A bed-top knee exerciser has a flat base plate with a rail along its middle. This part closes the foot end. Heights are from the plate's top, lengths from the plate's edge nearest the hip.

- Plate: 287 mm long, 293 mm at its widest. It can be drilled anywhere.
- Rail: 88 wide, 64 high, top corners of radius 22; it enters at the edge and ends, with its end plate and screws, 210 mm in.
- A pivot on the rail's slot, 50 mm wide over its screws and reaching down to 69 mm high, travels to 132 mm in, measured at its axis. The blade that carries it, 0.8 mm wide at its tip, stands 4 mm out of the slot and reaches 19 mm further.
- A frame tube passes over everything at 88 mm; stay below 80.
- Two handle posts, 19 mm square and 29 high, stand just inside the edge, 93.5 mm either side of the middle. Each carries a 16 mm tube centred 37 mm high.
- The plate's far end has a recess 150 mm wide, with its back 227 mm in, for a lifting hand.
- Spills and cleaning; flame-retardant; 1,500 a year.

The cover has to shut off the rail's end, leave four things room to pass and offer a hand hold. One ABS V0 moulding does this, and 1,500 a year pays for the mould. It pulls straight down, so the outer walls lean 2 degrees and every side opening runs out at the rim. The wall is 2.5 mm.

The top is 70 mm above the plate at the middle and crowned at radius 600, so water runs off. The pivot reaches lower than that, so a 58 mm notch follows it and runs on to 180 mm in, still over the rail. The blade's tip comes to 151 mm: a notch that ended at 155 would clear it, but trap a finger in the 4 mm left. This one leaves 29 mm, and a finger needs 25. The notch's lip turns down to 0.6 mm above the rail's flat top. Along the notch's sides the rail's round corners fall away and the gap is 1.8 to 2.8 mm, so a spill in the notch runs down inside the cover. The plate has no drain there yet, so its designer is asked for two 6 mm holes, 100 mm in and 50 mm either side of the middle, open through the pad below it.

The handle gates are 19 mm wide at the top and 20.6 at the plate, so the posts nearly fill them. The hand opening is 150 × 24 mm. A wall behind it, 1.2 mm thick at the plate and 2.4 mm at the roof, stands 2 mm back on the plate and keeps fingers and water out of the inside. So thick a root will leave a sink line on the top. Four short bosses, cored for M5 inserts, end 45 mm above the plate, where spacers meet them. The cores are 6.4 mm wide, because the usual heat-set M5 insert needs that hole, with about 2.6 mm of wall round it; a 6 mm core would be 0.4 mm too tight. The bosses are 12 mm, which leaves 2.8 mm of wall, where 10 mm would leave only 1.8. The bosses too will leave sink marks on the top.

The part in CadQuery (millimetres):

```python
"""Front cover, at the foot end. The plate's top is z = 7.76 and its edge nearest the hip is x = -178; the foot lies towards -x."""

from math import radians, sqrt, tan
import cadquery as cq

SIDES = (-1, 1)
PAD_T, CASING_T = 3, 4.76
DECK = PAD_T + CASING_T
COVER_TOP, COVER_WALL, COVER_DRAFT, COVER_EDGE = 78, 2.5, 2, 11
FRONT_PLAN = dict(wall=(-182, 110), side=(-325, 140), corner=(-470, 136), end=-432, radii=(15, 16))
FRONT_CROWN = 600
NOTCH_W = 58
FRONT_NOTCH = -358  # leaves a finger room beyond the blade's tip, which comes to x = -329
NOTCH_EDGE = 2.5
RAIL_GAP = 0.6
GRIP_GAP_W, GRIP_GAP_H, GRIP_GAP_BACK = 150, 24, -405  # hand hold in the front face
FRONT_BOSSES = [(x, s * y) for x, y in ((-425, 108), (-240, 96)) for s in SIDES]
COVER_BOSS_D = 12
INSERT_D = 6.4  # the hole for a heat-set M5 insert
INSERT_L = 10
FRONT_PILLAR = 45
PARTITION_T = 1.2
PARTITION_DRAFT = 0.5
RAIL_W = 88
RAIL_BELOW = 29
RAIL_ABOVE = 35
RAIL_SHOULDER = 22
SCREW_Z = DECK + RAIL_BELOW
HANDLE_AT = (5, 121, 45)
HANDLE_GATE_Y, HANDLE_GATE_W, GATE_DRAFT = 93.5, 19, 1


def drafted(section, z, height, angle):
    """The section raised from z, its walls leaning in. section(grow) gives the sketch, grown all round."""
    top = section(-height * tan(radians(angle))).moved(cq.Location((0, 0, height)))
    return cq.Workplane("XY", origin=(0, 0, z)).placeSketch(section(0), top).loft(ruled=True)


def cover_plan(wall, side, corner, end, radii, grow=0):
    """A straight wall at the rail, two bowed sides and a bowed end, which is hollow at the front."""
    flank = cq.Edge.makeThreePointArc(cq.Vector(*wall), cq.Vector(*side), cq.Vector(*corner))
    tip = cq.Edge.makeThreePointArc(cq.Vector(*corner), cq.Vector(end, 0), cq.Vector(corner[0], -corner[1]))
    flank_at, tip_at = flank.arcCenter(), tip.arcCenter()
    return (
        cq.Sketch()
        .push([((wall[0] + corner[0] - 20 + grow) / 2, 0)])
        .rect(wall[0] - corner[0] + 20 + grow, 400)
        .reset()
        .push([(flank_at.x, flank_at.y)])
        .circle(flank.radius() + grow, mode="i")
        .reset()
        .push([(flank_at.x, -flank_at.y)])
        .circle(flank.radius() + grow, mode="i")
        .reset()
        .push([cq.Location((tip_at.x, tip_at.y, 0), (0, 0, 1), 90)])
        .circle(tip.radius() - grow, mode="s")
        .reset()
        .vertices(">X")
        .fillet(radii[0] + grow)
        .reset()
        .vertices("<X")
        .fillet(radii[1] + grow)
        .reset()
    )


def cover_body(plan, crown, inset=0):
    """A cover's outer form, or the room inside it."""
    block = drafted(lambda grow: cover_plan(**plan, grow=grow - inset), DECK, COVER_TOP, COVER_DRAFT)
    barrel = cq.Workplane("YZ", origin=(-500, 0, COVER_TOP - crown)).circle(crown - inset).extrude(1000)
    return block.intersect(barrel).faces(">Z").edges().fillet(COVER_EDGE - inset)


def notch(wall_x, notch_end, margin, z, height, angle):
    """The slot over the rail, widening upwards."""
    length = 2 * abs(notch_end - wall_x) - NOTCH_W  # between the centres of its ends

    def section(grow):
        return cq.Sketch().push([(wall_x, 0)]).slot(length, NOTCH_W + 2 * (margin + grow)).reset()

    return drafted(section, z, height, -angle)


def notched_body(plan, crown, notch_end):
    """The outer form with the round-edged notch over the rail's slot."""
    wall_x = plan["wall"][0]
    rim = cq.selectors.BoxSelector(
        (notch_end - 5, -NOTCH_W / 2 - 2, SCREW_Z + RAIL_ABOVE),
        (wall_x, NOTCH_W / 2 + 2, COVER_TOP + 1),
    )
    return (
        cover_body(plan, crown)
        .cut(notch(wall_x, notch_end, 0, SCREW_Z + RAIL_ABOVE - 15, 30, 1))
        .edges(rim)
        .fillet(NOTCH_EDGE)
    )


def gate(x, y, width, height, radius, depth):
    """An opening in a cover's wall, open below and drafted."""
    lean = (height + 2) * tan(radians(GATE_DRAFT))
    return (
        cq.Workplane("YZ", origin=(x - depth, y, DECK))
        .polyline([(-width / 2 - lean, -2), (width / 2 + lean, -2), (width / 2, height), (-width / 2, height)])
        .close()
        .extrude(2 * depth)
        .edges("|X and >Z")
        .fillet(radius)
    )


def hand_hold():
    """The partition round the hand hold; its far end lies outside the cover."""
    front = FRONT_PLAN["corner"][0]
    back, side = GRIP_GAP_BACK + COVER_WALL, GRIP_GAP_W / 2 + COVER_WALL

    def section(grow):
        return (
            cq.Sketch()
            .push([(front, 0)])
            .rect(2 * (back - front + grow), 2 * (side + grow))
            .reset()
            .vertices()
            .fillet(15 + PARTITION_T / 2 + grow)
            .reset()
        )

    outer = drafted(lambda grow: section(grow + PARTITION_T / 2), DECK, COVER_TOP, -PARTITION_DRAFT)
    inner = drafted(lambda grow: section(grow - PARTITION_T / 2), DECK, COVER_TOP, PARTITION_DRAFT)
    return outer.cut(inner)


def cover(plan, crown, notch_end, bosses, pillar, gates, partitions):
    wall_x = plan["wall"][0]

    room = cover_body(plan, crown, COVER_WALL)
    # the notch's lip, turned down to the rail
    room = room.cut(notch(wall_x, notch_end, COVER_WALL, SCREW_Z + RAIL_ABOVE + RAIL_GAP, 10, COVER_DRAFT))
    for x, y in bosses:
        boss = cq.Solid.makeCone(COVER_BOSS_D / 2, COVER_BOSS_D / 2 + 0.6, 30, cq.Vector(x, y, DECK + pillar))
        room = room.cut(cq.Workplane(obj=boss))

    walls = partitions.intersect(cover_body(plan, crown, COVER_WALL / 2))

    shell = notched_body(plan, crown, notch_end).cut(room)
    for x, y in bosses:  # cored for heat-set inserts
        roof = COVER_TOP - crown + sqrt(crown ** 2 - (abs(y) + 3) ** 2) - COVER_WALL - DECK - pillar
        core = (
            cq.Workplane("XZ", origin=(x, y, DECK + pillar))
            .polyline([(0, 0), (INSERT_D / 2, 0), (INSERT_D / 2, INSERT_L), (INSERT_D / 2 - 0.2, roof), (0, roof)])
            .close()
            .revolve(360, (0, 0, 0), (0, 1, 0))
        )
        shell = shell.cut(core)
    shell = shell.cut(gate(wall_x, 0, RAIL_W + 1, RAIL_ABOVE + RAIL_BELOW + RAIL_GAP, RAIL_SHOULDER, 20))
    for s in SIDES:
        shell = shell.cut(
            gate(
                wall_x + 2,
                s * HANDLE_GATE_Y,
                HANDLE_GATE_W,
                HANDLE_AT[2] - DECK + HANDLE_GATE_W / 2,
                HANDLE_GATE_W / 2 - 0.5,
                9,
            )
        )
    for opening in gates:
        shell = shell.cut(opening)
    return shell.union(walls)


def make_front_cover():
    grip_gap = gate(FRONT_PLAN["end"], 0, GRIP_GAP_W, GRIP_GAP_H, 5, 25)
    return cover(FRONT_PLAN, FRONT_CROWN, FRONT_NOTCH, FRONT_BOSSES, FRONT_PILLAR, [grip_gap], hand_hold())


result = make_front_cover()
```
